A robot's wheel motor hangs on a fixed steel axle, 16 mm round with two level flats 13 mm apart, which lies in a slot open at the bottom of an aluminium carrier and stands 0.3 mm proud of the carrier's lower face. We need the part that closes this slot from below and grips the axle, so that the motor's 10 N·m can't turn it either way. The carrier's lower face is 30 mm along the axle and 52 mm across it, with an M6 thread 17 mm to each side of the axle's centre line, and the whole moves 10 mm up and down through a floor opening 58 mm long across the axle; 80 a year, over floors that are mopped.

The flats are √(16² − 13²) = 9.3 mm wide, so holding 10 N·m takes a grip of about 1.1 kN. Two M6 screws, tightened to some 9 kN each, give far more, and it is this tightening that sizes the plate.

Each screw pulls 12.3 mm outside the flat's edge. On a section 30 wide and 10 thick that is 9,000 × 12.3 / 500 = 221 MPa, within the 275 MPa or so at which 6061-T6 yields. At 8 mm it would be 346 MPa. The 10 mm plate bends by less than 0.1 mm, so the 0.3 mm gap stays open and all the force reaches the axle.

The outline, 30 × 52 mm with 3 mm corners, follows the carrier and leaves 3 mm at each end of the floor opening. It is laser cut from plate. The 6.6 mm holes are drilled, because the plate is thicker than they are wide.

The part in FreeCAD (millimetres):

```python
"""Axle cap."""

import FreeCAD as App
import Part
from FreeCAD import Vector

CARRIER_T = 30
CARRIER_KEEL = 52
CAP_T = 10
CAP_BOLTS = 34
CLEAR = {3: 3.4, 4: 4.5, 5: 5.5, 6: 6.6, 8: 9}


def holes(shape, places, d):
    """Cuts round holes through the cap."""
    return shape.cut([Part.makeCylinder(d / 2, CAP_T + 2, Vector(x, y, -1)) for x, y in places])


cap = Part.makeBox(CARRIER_T, CARRIER_KEEL, CAP_T, Vector(-CARRIER_T / 2, -CARRIER_KEEL / 2, 0))
corners = [e for e in cap.Edges if e.BoundBox.ZLength > CAP_T / 2]
cap = cap.makeFillet(3, corners)
cap = holes(cap, [(0, s * CAP_BOLTS / 2) for s in (-1, 1)], CLEAR[6])

result = cap
Part.show(result)
```
